A microscope user pushes or pulls a rod to put one of two 26 mm glasses, a prism or a cube, into the beam. This part carries both, 66 g together, 30 mm apart. Measure from the point where the upright beam meets the level one running rearward. Two 7.96 mm steel rods cross the head 24 mm ahead, one 12 mm below and one 9 mm above. The upper has ring notches 15 mm either side of centre, for a 4 mm ball.

The hand rod pulls 13 mm ahead and 9 mm above, with up to 15 N. Flat walls 88 mm apart, with the upright beam midway between them, end the stroke and reach 45 mm ahead. Free height runs from 19 mm below to 15 mm above, and free depth to 21 mm behind. Light enters each glass from below. The glass must never touch a wall. 400 a year.

I mill the carriage from aluminium and anodise it black. It is 58 mm long, which leaves exactly the 30 mm stroke between the walls, and its ends stand 1 mm beyond the glass, so metal meets the wall first.

The lower rod runs in a reamed 8 mm bore over the full length. The hand pulls 24 mm away from it, and 58 mm of guide keeps that from cocking the carriage. On the upper rod an open fork only stops rotation, so the height between the two rods needn't be exact.

The ball's bore meets the upper rod 2.5 mm below its middle. The spring then also takes up the play in fork and bore.

Both glasses stand on a 5 mm deck against a 1 mm fence that squares them. The 24 mm light holes leave the corners for bonding, at the price of a dimmer field edge. An M5 thread takes the hand rod.

The part in OpenSCAD (millimetres):

```openscad
/*
Carriage, drawn with the prism in the beam.

The origin is 28 mm below the point where the two beams meet. X runs rearward, Z up, and the hand rod comes in from -Y.
*/

$fn = 96;

PITCH = 0.8;  // M5
PLAY = 0.04;
FOOT = 10;
INSIDE = 44;
ROD_X = -13;
ROD_Z = 37;
PRISM = 26;
STROKE = 30;
LOW_BEAM = 28;
GUIDE_X = -24;
GUIDE_Z = 16;
GUIDE_D = 8;
CARRIAGE_FRONT = -44;
ROD_M = 5;
ROD_THREAD = 8;
DETENT_DROP = 2.5;  // the ball bears under the upper rod's middle: it closes the fork and presses the bore onto the lower rod
FENCE = 1;
CARRIAGE_ENDS = [STROKE - INSIDE, INSIDE];  // the ends stand 1 beyond the glass
DECK = LOW_BEAM - PRISM / 2;

ends = CARRIAGE_ENDS;
back = GUIDE_X + 8;
top = ROD_Z + 5;
fork = (GUIDE_D + PLAY) / 2;
eps = 0.01;

profile = [
    [CARRIAGE_FRONT, FOOT],
    [PRISM / 2 + 2, FOOT],
    [PRISM / 2 + 2, DECK + FENCE],  // squares both prisms
    [PRISM / 2, DECK + FENCE],
    [PRISM / 2, DECK],
    [back, DECK],
    [back, top],
    [GUIDE_X + fork, top],  // fork on the upper rod
    [GUIDE_X + fork, ROD_Z - 5.5],
    [GUIDE_X - fork, ROD_Z - 5.5],
    [GUIDE_X - fork, top],
    [CARRIAGE_FRONT, top],
];

function arc(center, r, from, to, steps = 12) = [
    for (i = [0 : steps])
        let (a = from + (to - from) * i / steps)
            center + r * [cos(a), sin(a)]
];

module body() {
    translate([0, ends[1], 0])
        rotate([90, 0, 0])
            linear_extrude(ends[1] - ends[0])
                difference() {
                    polygon(profile);
                    translate([GUIDE_X, GUIDE_Z]) circle(d = GUIDE_D);
                }
}

// boss for the rod, over the prism's slope
module boss() {
    translate([0, 0, ROD_Z - 5])
        linear_extrude(10)
            polygon(concat(
                [[back - 1, ends[0]], [ROD_X + 5, ends[0]]],
                arc([ROD_X + 5 - 2, -2 * tan(22.5)], 2, 0, 45),
                arc([back + 6, 8 + 6 * tan(22.5)], 6, 225, 180),
                [[back, 12], [back - 1, 12]]
            ));
}

// drilled down from z = 0
module hole(d, depth) {
    translate([0, 0, -depth]) cylinder(d = d, h = depth + eps);
}

difference() {
    union() {
        body();
        boss();
    }

    // deck
    for (y = [0, STROKE])
        translate([0, y, DECK]) hole(PRISM - 2, DECK - FOOT + eps);

    // rod seat
    translate([ROD_X, ends[0], ROD_Z]) rotate([90, 0, 0]) {
        hole(ROD_M, ROD_THREAD + 1.5);
        hole(ROD_M - PITCH, ROD_THREAD + 1.5 + 2 * PITCH);
    }

    // mouth
    translate([CARRIAGE_FRONT, STROKE / 2, ROD_Z - DETENT_DROP]) rotate([0, -90, 0]) {
        hole(5, 8);
        hole(5 - PITCH, GUIDE_X - CARRIAGE_FRONT);
    }
}
```
